The shoulder of a robot arm has a round opening, 90 in diameter, through which a fitter reaches the screws of the joint below. It needs a closure that keeps ice cream, crumbs and rinse water off them.

The opening lies in a flat saddle, centred between two upright cheeks 95 apart. Along the cheeks the flat extends 65 each way from the centre. Two M3 threads are there, 53 either side of the centre. The next link swings overhead. Upright it is 24 above the flat, but fully forward, at 127 degrees, it comes down to about 5 above the flat at the thread on that side, and to 3.4 at 60 from the centre. Fully back, at 94 degrees, it comes down to about 6 at the other thread, and to 3.7 at 60. The closure carries no load, comes off only for service, and is seen through glass beside white painted castings. 30 a year.

Nothing loads this piece, so a flat plate is enough: 2 mm 5052, laser-cut and powder-coated white to match the castings.

It is 92 wide, which leaves 1.5 to each cheek and laps the opening by only 1 at its sides. That is the limit the cheeks set. It keeps out crumbs and splashes but isn't a seal. Lengthwise there is more room, so it is 120 long and laps 15 at each end, where the screws are. Its corners have 40 mm radii and still cover the round opening.

Two 3.4 holes at 53 from the centre take M3 button screws. Their heads stand 1.65 high, so plate and heads take 3.65 and leave little over 1 below the link when it is fully forward; the plate's end clears it by 1.4, and the other end by 1.7 when the link is fully back. Cap screws, with heads 3 high, would touch, and so might a washer under a button head. Cast faces can use up much of that 1, so on each arm the link is first moved slowly to both ends of its swing with the lid on.

CAD program (FreeCAD, mm):

```python
"""Saddle lid. The origin is 78 below the saddle's flat, under the middle of the opening; x runs along the cheeks."""

import FreeCAD as App
import Part
from FreeCAD import Vector

SIDES = (1, -1)
CLEAR = {2: 2.4, 2.5: 2.9, 3: 3.4, 4: 4.5, 5: 5.5, 6: 6.6, 8: 9, 10: 11}
SADDLE = 78


def span(middle, size):
    return (middle - size / 2, middle + size / 2)


def block(x, y, z, r=0):
    """A box between two values on each axis, its upright edges rounded by r."""
    (x0, x1), (y0, y1), (z0, z1) = sorted(x), sorted(y), sorted(z)
    box = Part.makeBox(x1 - x0, y1 - y0, z1 - z0, Vector(x0, y0, z0))
    if r:
        upright = [e for e in box.Edges if e.BoundBox.ZLength > (z1 - z0) / 2]
        box = box.makeFillet(r, upright)
    return box


def holes(d, places, depth, above=0):
    """A hole under each place, the way a screw's shank points; above opens it upward too."""
    hole = Part.makeCylinder(d / 2, depth + above, Vector(0, 0, -depth))
    return [hole.transformed(place.toMatrix()) for place in places]


SADDLE_SCREWS = [App.Placement(Vector(s * 53, 0, SADDLE + 2), App.Rotation()) for s in SIDES]

lid = block(span(0, 120), span(0, 92), (SADDLE, SADDLE + 2), r=40)
lid = lid.cut(holes(CLEAR[3], SADDLE_SCREWS, 2))

result = lid
Part.show(result)
```
